This rib stands fore and aft in a small aircraft's wing, 450 mm from the centreline, and holds the skins to shape. All stations are from the aircraft's nose and heights from the chord plane. The wing here runs from 287 to 782 mm and is 52 mm deep; a 0.8 mm strip lines the inside of the leading edge for 14 mm. A 3 mm spar web swept 25° crosses at 408 mm, with a 10 × 2 mm strip along its top and bottom under the skins. A 32 mm tube passes at 490 mm, 8 mm up, and two 10 mm pins end here at 600 and 698 mm, 4 mm down. Cables pass near 545 mm, 6 mm up. The rib collects about 27 N of lift at 4 g and up to 20 N from the pins. One serves either wing; 60 a year.

Tens of newtons on a plate 52 mm deep is very little, so mass and fit decide. I cut the rib by laser from 3 mm plywood, which glues well to skins and spar and needs no tool.

Rib and spar web are halved into each other: a slot 4.9 mm wide runs from mid-height down, so the rib drops onto the web from above. The slot is wider than the web because the web crosses at 25°. For the same reason the notches for the 10 mm strips are 12.6 mm wide.

The tube's hole is 32.2 mm and leaves about 7 mm of wood above it. The pin holes are 10.2 mm. Near the leading edge the outline steps in to pass behind the lining strip.

Three windows take out idle wood and leave rims of about 5 mm or more under the skins. The one from 516 to 586 mm also lets the cables through. I end the rib 30 mm ahead of the trailing edge, where the wing gets too thin to need it.

The model, in build123d:

```python
"""Rib 1."""

import math
from bisect import bisect
from functools import cache
from types import SimpleNamespace as Sizes
from build123d import *

UPPER = 1
LOWER = -1
SECTIONS = [(0, -9, 909, 148, 16, 52), (18, -3, 908, 147, 16, 51), (36, 16, 906, 144, 15, 48), (52, 36, 903, 140, 14, 44), (69, 55, 898, 135, 13, 38),
            (94, 78, 888, 126, 11, 29), (119, 97, 876, 117, 9, 21), (168, 130, 851, 100, 5, 10), (217, 160, 825, 86, 2, 4), (266, 188, 800, 74, 1, 2),
            (323, 219, 781, 64, 0, 2), (382, 250, 777, 57, 0, 2), (454, 289, 782, 52, 0, 2), (527, 327, 793, 48, 0, 2), (600, 366, 808, 45, 0, 2),
            (700, 419, 833, 42, 0, 2), (790, 467, 858, 40, 0, 2), (878, 514, 885, 38, 0, 2), (1060, 611, 941, 34, 0, 2), (1240, 707, 996, 30, 0, 2),
            (1428, 807, 1054, 26, 0, 2)]
CAMBER, REFLEX = 0.28, 0.6  # self-stable camber line, which dips under the chord behind 60 % and trims the wing at cruising speed
PANEL_X = 323
SKIN = 0.6
GLUE = 0.15
SEAM = 0.1
PLAY = 0.2
NOSE_STRIP = Sizes(thick=0.8, turn=40, deep=12, ends=(14, 1230), high=10, body_from=50, relief=16)  # both skins lap onto it along the leading edge
PLY = 3
ROOT_RIB = 6
REAR_SPAR = 6
RIB_X = (450, 565, 720, 876, 1080, 1215, 1412)
RIB_NOSE, RIB_TAIL, RIB_RIM = 4, 30, 6
SPAR_STATION, SPAR_SWEEP, CAP_WIDTH, CAP_THICK = 349, 25, 10, 2  # the station at the root
JOINER_STATION = 490
JOINER_Z = 8
SLEEVE_D = 32
SLEEVE_END = 573
PIN_STATIONS = (600, 698)
PIN_Z = -4
PIN_D = 10
PIN_LENGTH = 149
PIN_FROM = (305, 311)
ROOT_RIB_X = PANEL_X + ROOT_RIB / 2
ELEVON_X, HINGE_STATION, HINGE_SWEEP = 878, 825, 18
WING_EDGE = -2


def smooth_curve(xs, ys):
    """A natural cubic spline through the points, as a function of x."""
    bend, sweep = [0.0] * len(xs), [0.0] * len(xs)
    for i in range(1, len(xs) - 1):
        a, b = xs[i] - xs[i - 1], xs[i + 1] - xs[i]
        pivot = 2 * (a + b) + a * sweep[i - 1]
        sweep[i], bend[i] = -b / pivot, (6 * ((ys[i + 1] - ys[i]) / b - (ys[i] - ys[i - 1]) / a) - a * bend[i - 1]) / pivot
    for i in range(len(xs) - 2, 0, -1):
        bend[i] += sweep[i] * bend[i + 1]

    @cache
    def at(x):
        i = min(max(bisect(xs, x) - 1, 0), len(xs) - 2)
        step = xs[i + 1] - xs[i]
        t = (x - xs[i]) / step
        return (1 - t) * ys[i] + t * ys[i + 1] + step ** 2 / 6 * (((1 - t) ** 3 - (1 - t)) * bend[i] + (t ** 3 - t) * bend[i + 1])
    return at


SPAN_X, *SPAN_COLUMNS = zip(*[(-x, *rest) for x, *rest in SECTIONS[:0:-1]], *SECTIONS)
lead, trail, depth, hump, tail = (smooth_curve(SPAN_X, column) for column in SPAN_COLUMNS)


def sin(degrees):
    return math.sin(math.radians(degrees))


def cos(degrees):
    return math.cos(math.radians(degrees))


def tan(degrees):
    return math.tan(math.radians(degrees))


def spread(first, last, steps):
    return [first + (last - first) * k / steps for k in range(steps + 1)]


def solve(rising, low, high):
    """Where a rising function passes nought."""
    for _ in range(26):
        middle = (low + high) / 2
        low, high = (low, middle) if rising(middle) > 0 else (middle, high)
    return low


def aerofoil(front, back, deep, crown, full, turn, face):
    """Station and height on a section: NACA four-digit thickness on a reflexed camber line. turn runs from 0 at the nose to 180 at the tail."""
    u = (1 - cos(turn)) / 2
    half = 5 * deep * (0.2969 * sin(turn / 2) - 0.126 * u - 0.3516 * u ** 2 + 0.2843 * u ** 3 - 0.1036 * u ** 4) + full * u ** 4 * cos(turn / 2)
    camber = CAMBER * (back - front) * (1 - crown / hump(0)) * u * (1 - u) * (REFLEX - u) + crown * sin(180 * u) ** 2
    return front + u * (back - front), camber + face * half


def skin_point(x, turn, face, out=0):
    """Station and height of a point that lies `out` beyond the inside of the skins."""
    def inside(x, turn):
        return aerofoil(lead(x) + SKIN, trail(x) - SKIN, depth(x), hump(x), tail(x), turn, face)
    (station, z), before, after, inboard, outboard = inside(x, turn), inside(x, turn - 0.01), inside(x, turn + 0.01), inside(x - 0.5, turn), inside(x + 0.5, turn)
    run = math.dist(before, after) * face
    aft, up = (before[1] - after[1]) / run, (after[0] - before[0]) / run
    reach = out * math.hypot(1, (outboard[0] - inboard[0]) * aft + (outboard[1] - inboard[1]) * up)
    return station + aft * reach, z + up * reach


def height(x, station, face, out=0):
    return skin_point(x, solve(lambda turn: skin_point(x, turn, face, out)[0] - station, 0, 180), face, out)[1]


def spot(place, x=0, y=0, z=0):
    return (place * Pos(x, y, z)).position


def plan(place, x=0, y=0):
    """x and station of a point."""
    point = spot(place, x, y)
    return point.X, -point.Y


def at(x, station, z=0):
    return Pos(x, -station, z)


def lengthwise(x):
    """An upright plate at x; its own x is the station."""
    return Pos(x, 0, 0) * Rot(0, 0, -90)


def spar_station(x):
    return SPAR_STATION + (x - PANEL_X) * tan(SPAR_SWEEP)


def hinge_station(x, aft=0):
    return HINGE_STATION + (x - ELEVON_X) * tan(HINGE_SWEEP) + aft / cos(HINGE_SWEEP)


SPAR = at(PANEL_X, SPAR_STATION) * Rot(0, 0, -SPAR_SWEEP)


def limits(place, along, thick, out):
    """Bottom and top of an upright, square-edged plate inside the skins."""
    faces = [plan(place, along, across) for across in (-thick / 2, thick / 2)]
    return max(height(*face, LOWER, out) for face in faces), min(height(*face, UPPER, out) for face in faces)


def web_edges(place, start, end, thick, out=-GLUE, nose=False):
    """Points along a plate's bottom and top edges; close together at a rib's nose."""
    alongs = [start + (end - start) * (t * t if nose else t) for t in spread(0, 1, 22)]
    bottoms, tops = zip(*(limits(place, along, thick, out) for along in alongs))
    return list(zip(alongs, bottoms)), list(zip(alongs, tops))


def strip(bottom, top):
    with BuildSketch() as sketch:
        with BuildLine():
            Spline(bottom)
            Spline(top)
            Line(bottom[0], top[0])
            Line(bottom[-1], top[-1])
        make_face()
    return sketch.sketch


def web(place, start, end, thick, out=-GLUE, nose=False):
    return strip(*web_edges(place, start, end, thick, out, nose))


def rib_outline(x, thick, end=None, lapped=False):
    """The nose of a lapped rib lies inside the nose strip."""
    place, front, end = lengthwise(x), lead(x + thick / 2), end or trail(x) - RIB_TAIL
    with BuildSketch() as sketch:
        add(web(place, front + (NOSE_STRIP.relief if lapped else RIB_NOSE), end, thick, nose=True))
        if lapped:
            add(web(place, front + RIB_NOSE, front + NOSE_STRIP.relief + 1, thick, -GLUE - NOSE_STRIP.thick - SEAM))
    return sketch.sketch


def window(place, start, end, rim=RIB_RIM, top=None):
    """A lightening window that leaves a rim under each skin."""
    (low_0, high_0), (low_1, high_1) = (limits(place, along, PLY, -rim) for along in (start, end))
    with BuildSketch() as sketch:
        Polygon((start, low_0), (end, low_1), (end, min(high_1, top or high_1)), (start, min(high_0, top or high_0)), align=None)
        fillet(sketch.vertices(), 3)
    return sketch.sketch


def pin_holes():
    with Locations([(station, PIN_Z) for station in PIN_STATIONS]):
        Circle((PIN_D + PLAY) / 2, mode=Mode.SUBTRACT)


def crossing(width, thick):
    """A slot in a plate of this thickness that takes a strip of this width at the spar's sweep."""
    return width / cos(SPAR_SWEEP) + thick * tan(SPAR_SWEEP) + PLAY


def rib_thick(x):
    """The rib at the joiner's end takes 400 N at 4 g."""
    return ROOT_RIB if x in (ROOT_RIB_X, RIB_X[1]) else PLY


def spar_limits(x):
    """Bottom and top of the spar's web."""
    bottom, top = limits(SPAR, (x - PANEL_X) / cos(SPAR_SWEEP), CAP_WIDTH, -GLUE)
    return bottom + CAP_THICK + SEAM / 2, top - CAP_THICK - SEAM / 2


number = 1

x = RIB_X[number - 1]
spar, (bottom, top), thick = spar_station(x), spar_limits(x), rib_thick(x)
end = hinge_station(x - PLY / 2, WING_EDGE - REAR_SPAR) - SEAM if x > ELEVON_X else None
nose = (lead(x) + 22, spar - 14)
rear = {1: [(JOINER_STATION + 26, PIN_STATIONS[0] - 14), (PIN_STATIONS[0] + 14, PIN_STATIONS[1] - 34)], 2: [(JOINER_STATION + 26, 610), (618, 690)]}
with BuildPart() as rib:
    with BuildSketch(Plane.XZ):
        add(rib_outline(x, thick, end, lapped=x < RIB_X[-1]))
        if x < RIB_X[-1]:  # halved with the web, notched for the caps
            with Locations((spar, (bottom + top) / 2)):
                Rectangle(crossing(PLY, thick), top - bottom, align=(Align.CENTER, Align.MAX), mode=Mode.SUBTRACT)
            with Locations((spar, top - PLAY + 5), (spar, bottom + PLAY - 5)):
                Rectangle(crossing(CAP_WIDTH, thick), 10, mode=Mode.SUBTRACT)
            add(window(lengthwise(x), *nose), mode=Mode.SUBTRACT)
        if x < SLEEVE_END:
            with Locations((JOINER_STATION, JOINER_Z)):
                Circle((SLEEVE_D + PLAY) / 2, mode=Mode.SUBTRACT)
        if x < PIN_FROM[0] + PIN_LENGTH:
            pin_holes()
        for start, stop in rear.get(number, [(spar + 14, lead(x) + 0.64 * (trail(x) - lead(x)))]):
            add(window(lengthwise(x), start, stop, RIB_RIM - 1), mode=Mode.SUBTRACT)
    extrude(amount=thick / 2, both=True)

result = rib.part
```
